The head strap in a diving helmet is open at the back, and this part joins its two ends at whatever size the diver chooses. Angles and radii are taken from the centre of the strap's rear arc. The strap is 25 mm wide with an outside radius of 90 mm. As assembled, its ends stand 14° either side of the rear centre line, and each end has a slot for an M4 screw from 24° to 44°. At the strap's upper edge the helmet's wall is 100 mm behind the centre; as the strap is lengthened, the part moves toward it. Screw heads go inside, nuts outside. Damp salt air, tinned neighbours. 200 a year.

A curved plate outside the strap bridges the gap and clamps both ends, with only the screw heads on the inside. It is cut by laser from 1 mm brass sheet, 25 mm wide, rolled to 90 mm inside radius and tinned like the parts around it.

Its two 4.5 mm holes are at 30° either side of the centre line. From there each slot allows 14° of closing, and at that point the strap's ends just meet. It allows 6° of opening, about 9 mm a side. That moves the plate back 9 mm, so its outer face comes to about 100 mm, where its upper edge just meets the wall. More travel would be of no use.

The plate extends to 36° each way, about 113 mm along the curve. This leaves 9.5 mm from each hole's centre to the end. Fully opened, the strap's ends stand at 20°, still well covered.

CAD program (OpenSCAD, mm):

```openscad
// Back plate. The centre of the strap's rear arc is at y = 14, the strap's lower edge at z = 7; the rear is toward +y.

$fn = 96;

CLEAR = 4.5; // M4
DOME_R = 120;
STRAP_W = 25;
STRAP_T = 1;
HEAD_R = 89;
HEAD_FLAT = 36;
HEAD_Y = -4;
HEAD_Z = 7;
BACK_ANGLE = 36;
BACK_SCREW = 30;
STRAP_Z = HEAD_Z + STRAP_W / 2;
BACK_Y = HEAD_Y + HEAD_FLAT / 2;

module back_sector(angle) {
    translate([0, BACK_Y, HEAD_Z])
        rotate([0, 0, 90 - angle])
            rotate_extrude(angle = 2 * angle, $fn = 720)
                translate([HEAD_R + STRAP_T, 0])
                    square([STRAP_T, STRAP_W]);
}

module back_screw(angle) {
    translate([0, BACK_Y, STRAP_Z])
        rotate([0, 0, angle])
            rotate([-90, 0, 0])
                cylinder(h = DOME_R, d = CLEAR);
}

module plate() {
    difference() {
        back_sector(BACK_ANGLE);
        for (s = [-1, 1])
            back_screw(s * BACK_SCREW);
    }
}

plate();
```
